On a small snow plow robot, this upright carries the control box above the batteries, and five leads of up to 9 mm run from the battery tray to the box under its protection. Measured from its foot and front face: a vertical frame plate backs the front face up to 55 mm; the plate under the box lies at 254 mm; a battery begins 37 mm behind the front face and reaches 70 mm up; and an M10 bolt on the centre line, 40 mm up, pulls forward with about 3.2 kN and needs access to its head. A hand may press down with 300 N on the box, 195 mm behind the front face, in wet and salt; 60 are needed a year.

The leads need a protected way up and the hand load bends the upright backwards, so a closed tube does both jobs. I take 60 × 60 × 3 square tube in S235, sawn to 254 mm, with 54 mm clear inside.

The battery overlaps the tube's depth. A milled notch, 27.5 mm deep and 77 mm high, opens the back of the foot. It leaves 32.5 mm of depth, 4.5 mm short of the battery, and ends 7 mm above it. With the battery out, the same opening lets a spanner reach the bolt head. The leads come up from the tray through the open foot: a 9 mm lead would not pass the 4.5 mm beside the battery.

The notch is also the weakest section. The hand load acts 185 mm behind its neutral axis: 300 × 185 = 56 N·m on about 1,590 mm³ gives 35 MPa, well inside S235. The 11 mm bolt hole goes through the front wall only, where the frame plate backs it.

The part in FreeCAD (millimetres):

```python
"""Post. Origin on the tube's axis at its foot, z up; the front face is at y = -30.

The heights among the constants are above the ground, where the foot is at 290.
"""

import FreeCAD as App
import Part
from FreeCAD import Vector

PLATE = 5
CLEAR = {3: 3.4, 4: 4.5, 5: 5.5, 6: 6.6, 8: 9, 10: 11, 12: 12.5}  # clearance holes
POST, POST_WALL, POST_R, POST_FOOT = 60, 3, 5, 290
POST_NOTCH_TOP, POST_NOTCH_DEEP = 367, 27.5  # clears the battery and gives access to the bolt head
MOUNT_BOLT = 10
CLEVIS_BOLT_Z = 330  # the M10 bolt that pulls forward on the front wall
BOX_Z = 549
POST_TOP = BOX_Z - PLATE


def rounded_bar(size, radius, length):
    bar = Part.makeBox(size, size, length, Vector(-size / 2, -size / 2, 0))
    upright = [e for e in bar.Edges if abs(e.CenterOfMass.z - length / 2) < 1e-6]
    return bar.makeFillet(radius, upright)


def square_tube(size, wall, radius, length):
    outside = rounded_bar(size, radius, length)
    inside = rounded_bar(size - 2 * wall, radius - wall, length)
    return outside.cut(inside)


post = square_tube(POST, POST_WALL, POST_R, POST_TOP - POST_FOOT)
notch = Part.makeBox(POST, POST_NOTCH_DEEP, POST_NOTCH_TOP - POST_FOOT, Vector(-POST / 2, POST / 2 - POST_NOTCH_DEEP, 0))
post = post.cut(notch)
bolt_hole = Part.makeCylinder(CLEAR[MOUNT_BOLT] / 2, POST, Vector(0, 0, CLEVIS_BOLT_Z - POST_FOOT), Vector(0, -1, 0))
post = post.cut(bolt_hole)

result = post.removeSplitter()
Part.show(result)
```
